This is the first length of suction hose above a pool cleaner, nominal 38 mm. It has to follow the machine about without dragging it round, and keep its bore open under suction, about 0.12 bar when the cleaner stalls. It carries 76 L/min with leaves and grit.

The lower end is welded into a cuff. From the cuff's inner floor, the socket is 44.2 mm across at 0, 45.8 at 3.5 and 46.0 at its mouth, 12 mm up. The floor has a 35 mm opening. Above the cuff nothing limits the outside.

Draw the end and enough of the hose to show its form, about 185 mm; the rest of the metre repeats it. Sun and chlorinated water all season. We need 100,000 of these first lengths a year.

Bending easily and not collapsing call for the same thing: a thin wall in deep rings. The hose is HDPE, extruded and blown into the travelling blocks of a corrugator, which makes long lengths without a joint. HDPE is also a little lighter than water, and it welds to a cuff of the same plastic.

The rings repeat every 5 mm. They are 45.4 mm across at the crest and 38 at the root, with a wall of about 0.7. The rounded crests hold the hose open while the flanks flex.

The bore at the roots is 36.6 mm, wider than the cuff's opening, so debris that has come through the cuff finds no narrower place. The water moves at about 1.2 m/s (1,267 cm³/s over 10.5 cm²).

The bottom 14 mm is smooth and follows the socket's taper, from 44 to 45.9 mm across, to give the weld a full surface.

The part in CadQuery (millimetres):

```python
"""Hose. It stands along z, with the cuff's inner floor at z = 250 and the cuff's mouth at z = 262."""

import cadquery as cq

CUFF_TOP = 262
HOSE_Z, HOSE_R, HOSE_ROOT_R, HOSE_PITCH, HOSE_RIBS = 250, 22.7, 19, 5, 34


def hose_form(t):
    """The solid inside the corrugated outline, t under the outer face."""
    outline = (
        cq.Workplane("XZ")
        .moveTo(0, HOSE_Z)
        .lineTo(HOSE_R - 0.7 - t, HOSE_Z)
        .lineTo(HOSE_R + 0.15 - t, HOSE_Z + 3.6)
        .lineTo(HOSE_R + 0.25 - t, CUFF_TOP + 2 - t * 0.7)
    )
    crest = HOSE_R - 0.9
    for k in range(HOSE_RIBS):
        z = CUFF_TOP + 3.2 + k * HOSE_PITCH
        outline = (
            outline.lineTo(HOSE_ROOT_R - t, z + 0.5 - t * 0.85)
            .lineTo(HOSE_ROOT_R - t, z + 1.7 + t * 0.85)
            .lineTo(crest - t * 0.3, z + 2.45 + t * 0.95)
        )
        if k < HOSE_RIBS - 1:
            outline = outline.threePointArc((HOSE_R - t, z + 3.6), (crest - t * 0.3, z + 4.75 - t * 0.95))
    return (
        outline.lineTo(HOSE_R - t, z + 3.6)
        .lineTo(0, z + 3.6)
        .close()
        .revolve(360, (0, 0, 0), (0, 1, 0))
    )


# only the end of the first length
hose = hose_form(0).cut(hose_form(0.7))

result = hose
```
